One of these ties each belt end to the slide of a linear axis, 3,000 a year. Heights are from the belt's back. The belt is 30 mm wide and lies on a toothed plate, 30 mm wide, that reaches 7.5 mm down and must be pressed up against it. Both run in a trough 35.2 mm wide, from 14 mm below to 2.5 mm above, whose top is open by 27.5 mm. The plate hands on the belt's pull by a heel at its inner end, 26 mm wide, that reaches 10.5 mm down and bears on the end of whatever holds the plate. The slide has a T-channel overhead: neck 22.4 mm, head 27 x 4 mm, its top at 18.5 mm, with 55 mm of length free. An M8 screw at 11.5 mm pulls inward along the channel against up to 1,800 N of belt pull, which acts 1 mm below the back. For belt changes the part is lowered between pulley flanges 34.6 mm apart, with its outer end just over the edge of the pulley's teeth.

A closed sleeve, a neck and a T-head in one strong piece suit investment casting in 304 stainless.

The sleeve is 33.6 mm wide and 35 mm long, which leaves 0.8 mm to the trough on each side and 0.5 mm to the flanges. Its roof is only 1.7 mm thick, to run under the trough's lips. The 5 mm floor takes two M4 set screws that press the plate into the belt.

The belt pulls 12.5 mm below the screw: 1,800 x 0.0125 = 22.5 N m. So neck and head run on 15 mm past the sleeve, to 50 mm. About 46 mm of guided length takes the moment with 490 N at each end. The head is milled above and below to 0.05 mm of play each; its sides stay as cast.

A tapered nose leads the head into the channel. A notch under the outer end clears the pulley's teeth. The M8 head sits 14 mm deep in a seat open at the top.

The part in build123d (millimetres):

```python
"""Clamp body. Origin on the belt's back, in the middle of the sleeve; x toward the outer end, z up.

SHAFT_Z, BELT_LAND_Z, CLAMP_Z, CHANNEL_TOP and TENSION_Z are heights above the underside of the axis; less CLAMP_Z they count from the belt's back.
"""

import math
from build123d import *

SHAFT_Z = 51.6
CLEARANCE = {2.5: 2.9, 4: 4.5, 6: 6.6, 8: 9}
BELT_PITCH, TEETH = 5, 25
FEED = BELT_PITCH * TEETH
PITCH_R = FEED / (2 * math.pi)
CORD_OFFSET = 0.48                      # cord line above the belt's land
BELT_BACK = 1.5
PULLEY_R = PITCH_R - CORD_OFFSET
BELT_LAND_Z = SHAFT_Z + PULLEY_R
SLOT_R = 0.5
CHANNEL_W = 22.4
CHANNEL_TOP = 91
TEE_W = 27
TEE_H = 4
TENSION_Z = 84                          # an M8 screw draws its clamp inward to tension the belt
CLAMP_L = 35
CLAMP_PLAY = 0.2
CLAMP_R = 0.8
CLAMP_Z = BELT_LAND_Z + BELT_BACK
TAIL_L = 15                             # neck and wings run on past the sleeve: the long guide takes the belt's moment off the screw
WING_PLAY, WING_STOCK = 0.05, 0.5       # above and below the milled wings
NOSE_L, NOSE_RISE, NOSE_SIDE = 3, 1.5, 1                        # lead-in that lifts the clamp off the trough's floor
CLAMP_H = CHANNEL_TOP - WING_PLAY - CLAMP_Z
NECK_WIDTH, WING_W, WING_T = CHANNEL_W - 2 * CLAMP_PLAY, TEE_W - 2 * CLAMP_PLAY, TEE_H - 2 * WING_PLAY
TENSION_SEAT_D, TENSION_SEAT = 13.5, 14                         # open at the top
SLEEVE_W, SLEEVE_ROOF, SLEEVE_FLOOR, TUNNEL_W = 33.6, 1.7, 5, 30.6      # runs in the trough, round the belt's end
SLEEVE_BLEND = 1.5                      # between roof and neck
NOTCH_L, NOTCH_H = 3.5, 6               # clears the pulley as the clamp is lifted out of a housing
PLATE_T = 6
PLATE_LIFT = 0.5                        # room to slide plate and belt in
TUNNEL_H = BELT_BACK + PLATE_T + PLATE_LIFT
SET_SCREW_X = (-8, 8)
ABOVE = (Align.CENTER, Align.CENTER, Align.MIN)
BELOW = (Align.CENTER, Align.CENTER, Align.MAX)


def clamp_tee(rise=0, side=0):
    """The section of the clamp's neck and wings as cast, in y and z; drawn in by a lead-in's rise under the wings, and at the sides and top."""
    top, under = CLAMP_H + WING_STOCK - side, CLAMP_H - WING_T - WING_STOCK + rise
    neck, wing = NECK_WIDTH / 2 - side, WING_W / 2 - side
    with BuildSketch(mode=Mode.PRIVATE) as tee:
        Polygon((-neck, SLEEVE_ROOF), (neck, SLEEVE_ROOF), (neck, under), (wing, under), (wing, top), (-wing, top), (-wing, under), (-neck, under), align=None)
        fillet([v for v in tee.vertices() if math.dist((abs(v.X), v.Y), (neck, under)) < 0.01], SLOT_R)
    return tee.sketch


def clamp_casting():
    top, end = (Align.CENTER, Align.MAX), CLAMP_L / 2
    nose = Plane.YZ.offset(-end - TAIL_L)
    with BuildPart(mode=Mode.PRIVATE) as casting:
        with BuildSketch(Plane.YZ) as section:
            add(clamp_tee())
            with Locations((0, SLEEVE_ROOF)):
                RectangleRounded(SLEEVE_W, SLEEVE_ROOF + TUNNEL_H + SLEEVE_FLOOR, CLAMP_R, align=top)
            fillet([v for v in section.vertices() if math.dist((abs(v.X), v.Y), (NECK_WIDTH / 2, SLEEVE_ROOF)) < 0.01], SLEEVE_BLEND)
            RectangleRounded(TUNNEL_W, TUNNEL_H, CLAMP_PLAY, align=top, mode=Mode.SUBTRACT)
        extrude(amount=end, both=True)
        # tail, and its nose
        extrude(nose.offset(NOSE_L) * clamp_tee(), TAIL_L - NOSE_L, dir=(1, 0, 0))
        loft([nose * clamp_tee(NOSE_RISE + WING_STOCK, NOSE_SIDE), nose.offset(NOSE_L) * clamp_tee()], ruled=True)
    return casting.part


with BuildPart() as clamp:
    add(clamp_casting())
    # the wings are milled above and below
    with Locations((0, 0, CLAMP_H)):
        Box(2 * (CLAMP_L + TAIL_L), SLEEVE_W, WING_T, align=ABOVE, mode=Mode.SUBTRACT)
    with Locations(*[(0, s * (NECK_WIDTH + WING_W) / 2, CLAMP_H - WING_T) for s in (-1, 1)]):
        Box(2 * (CLAMP_L + TAIL_L), WING_W, WING_T, align=BELOW, mode=Mode.SUBTRACT)
    # notch, and the tension screw's seat and hole
    with Locations((CLAMP_L / 2, 0, -TUNNEL_H - SLEEVE_FLOOR)):
        Box(2 * NOTCH_L, 2 * SLEEVE_W, 2 * NOTCH_H, mode=Mode.SUBTRACT)
    with BuildSketch(Plane.YZ.offset(CLAMP_L / 2)):
        with Locations((0, TENSION_Z - CLAMP_Z + TENSION_SEAT_D / 2)):
            SlotCenterToCenter(TENSION_SEAT_D, TENSION_SEAT_D, rotation=90)
    extrude(amount=-TENSION_SEAT, mode=Mode.SUBTRACT)
    with Locations(Plane(origin=(CLAMP_L / 2, 0, TENSION_Z - CLAMP_Z), z_dir=(1, 0, 0))):
        Hole(CLEARANCE[8] / 2)
    with Locations(*[(x, 0, -TUNNEL_H) for x in SET_SCREW_X]):
        Cylinder(4 / 2, SLEEVE_FLOOR, align=BELOW, mode=Mode.SUBTRACT)

result = clamp.part
```
